Each side of a tracked cleaning robot's chassis needs a wall between tub and track, 100 a year. From the drive axis, x rearward and z up, the tub spans x -145 to 690 and z -61 to 88. The wall takes a bearing housing's 56 mm spigot at 0, 0, with a gearmotor's four M5 on a 70 mm circle, at 45 degrees; an idler block at x 648, whose tongue is 14 high, reaches 10 ahead and 14 behind, and slides 22 forward and 6 back; and its anchor, M5 at 590, ±12. M6 screws hold roller axles at 174, 324 and 474, -44.75; track brackets at 90, 282 and 538, -19 and -49; a rope bar at 675, 63.5 and 79.5; and the brush arm at -108, -13 and 40. M5 screws hold cross bars at 15, 282 and 549, 80.5, and the tub at -80, 570 and 625, -44.75. Belt pull is 620 N, rope pull 2,050 N.

Nearly everything on one side of the robot locates from this wall, so hole positions matter more than strength. Laser cutting places them all in one set-up. The plate is flat 3 mm 5052, and as every opening goes straight through, one part serves both sides.

Three windows, 72 mm high with 20 mm corners, take out metal between the motor and the idler's anchor. Two posts 22 mm wide stay between them. At the weakest section, through a window and three screw holes, 175 mm² is left, and the belt's 620 N puts 3.5 MPa on it. If the strip above a window took the whole rope pull, 2,050 N on 40.5 mm² would be 51 MPa.

The idler's slot is 52 mm long and 14.4 mm high, which gives the tongue its full travel with 0.2 mm of play above and below. The spigot's hole is 56.3 mm. The brush arm's two holes are 8.7 mm for pressed-in M6 nuts, so that the arm can be adjusted from outside.

CAD program (FreeCAD, mm):

```python
"""Inner plate. The drive axis, from which the brief measures, lies at x = 380, z = 85."""

import math
import FreeCAD as App
import Part
from FreeCAD import Vector

SIDES = (-1, 1)
CLEAR = {3: 3.4, 4: 4.5, 5: 5.5, 6: 6.6, 8: 9.0, 10: 10.5}  # ISO 273
CLINCH = {4: (5.4, 7.9, 2), 5: (6.4, 8.7, 2), 6: (8.7, 11, 4)}  # self-clinching nuts: hole, body, height
AXIS_Z = 85
DRIVE_X = 380
BELT_PITCH, PULLEY_TEETH, BELT_TEETH = 8, 62, 224
CENTRES = (BELT_TEETH - PULLEY_TEETH) * BELT_PITCH / 2
IDLER_X = DRIVE_X + CENTRES
TRACK_X = DRIVE_X + CENTRES / 2
PULLEY_D = 156.3
TOOTH_H = 3.4
SUPPORT_D = 60
SUPPORT_PITCH = 150
SUPPORT_XS = [TRACK_X + k * SUPPORT_PITCH for k in (-1, 0, 1)]
SUPPORT_Z = AXIS_Z - PULLEY_D / 2 + TOOTH_H + SUPPORT_D / 2
ANCHOR_PITCH = 24
ANCHOR_X = IDLER_X - 58
SLIDER_FRONT = 10
TENSION_SLACK, TENSION_TAKE_UP = 22, 6  # the belt's guide rib, 6 high, passes over both pulleys' rims with pi x 6 = 19 of slack
TONGUE_BACK, TONGUE_H, TONGUE_R, SLIDER_PLAY = 14, 14, 5, 0.2  # the idler slides in this plate and in the one on the track's outer side
MOTOR_BOLT_R = 35
MOTOR_BOLTS = [(a * MOTOR_BOLT_R / math.sqrt(2), b * MOTOR_BOLT_R / math.sqrt(2)) for a in SIDES for b in SIDES]
SPIGOT_D = 56
FRONT_X, REAR_X, FLOOR_Z, FRAME_Z = 235, 1070, 24, 173
INNER_T = 3
BAR_XS = [395 + 267 * k for k in range(3)]
BAR_H = 15
BAR_Z = FRAME_Z - BAR_H / 2
WINDOW_Z, POST_XS, POST_W = (82, 154), (595, 792), 22
TIE_XS = (470, 662, 918)
ROOT_Z = 51
ROOT_PITCH = 30
TUB_T = 1.5
TUB_SCREWS = [(x, SUPPORT_Z) for x in (300, 950, 1005)]
TETHER_X = REAR_X - 15
TETHER_H = 30
TETHER_Z = FRAME_Z - TUB_T - TETHER_H / 2
TETHER_END_PITCH = 16
ARM_SCREWS = [(272, z) for z in (72, 125)]


def panel(us, vs, radius, reach=6):
    """A block between two pairs of limits in x and z, with rounded corners; it reaches equally far to both sides of y = 0."""
    box = Part.makeBox(us[1] - us[0], 2 * reach, vs[1] - vs[0], Vector(us[0], -reach, vs[0]))
    return box.makeFillet(radius, [e for e in box.Edges if e.BoundBox.YLength > reach])


def about(middle, size):
    return middle - size / 2, middle + size / 2


def circles(spots, d, reach=6):
    """Cylinders along y, one at each x and z."""
    return [Part.makeCylinder(d / 2, 2 * reach, Vector(x, -reach, z), Vector(0, 1, 0)) for x, z in spots]


def idler_slot():
    xs = IDLER_X - TENSION_SLACK - SLIDER_FRONT, IDLER_X + TENSION_TAKE_UP + TONGUE_BACK
    return panel(xs, about(AXIS_Z, TONGUE_H + 2 * SLIDER_PLAY), TONGUE_R)


ANCHOR_SCREWS = [(ANCHOR_X, AXIS_Z + s * ANCHOR_PITCH / 2) for s in SIDES]
SUPPORTS = [(x, SUPPORT_Z) for x in SUPPORT_XS]
ROOT_SCREWS = [(x, z) for x in TIE_XS for z in about(ROOT_Z, ROOT_PITCH)]
TETHER_BOLTS = [(TETHER_X, TETHER_Z + s * TETHER_END_PITCH / 2) for s in SIDES]

plate = panel((FRONT_X, REAR_X), (FLOOR_Z, FRAME_Z), 3, INNER_T / 2)
starts, ends = [DRIVE_X + 60] + [x + POST_W / 2 for x in POST_XS], [x - POST_W / 2 for x in POST_XS] + [ANCHOR_X - 16]
cutters = [panel(window, WINDOW_Z, 20) for window in zip(starts, ends)]
cutters += circles([(DRIVE_X, AXIS_Z)], SPIGOT_D + 0.3)
cutters += circles([(DRIVE_X + a, AXIS_Z + b) for a, b in MOTOR_BOLTS] + ANCHOR_SCREWS + TUB_SCREWS + [(x, BAR_Z) for x in BAR_XS], CLEAR[5])
cutters += circles(SUPPORTS + ROOT_SCREWS + TETHER_BOLTS, CLEAR[6])
cutters += circles(ARM_SCREWS, CLINCH[6][0])
cutters.append(idler_slot())

result = plate.cut(cutters)
Part.show(result)
```
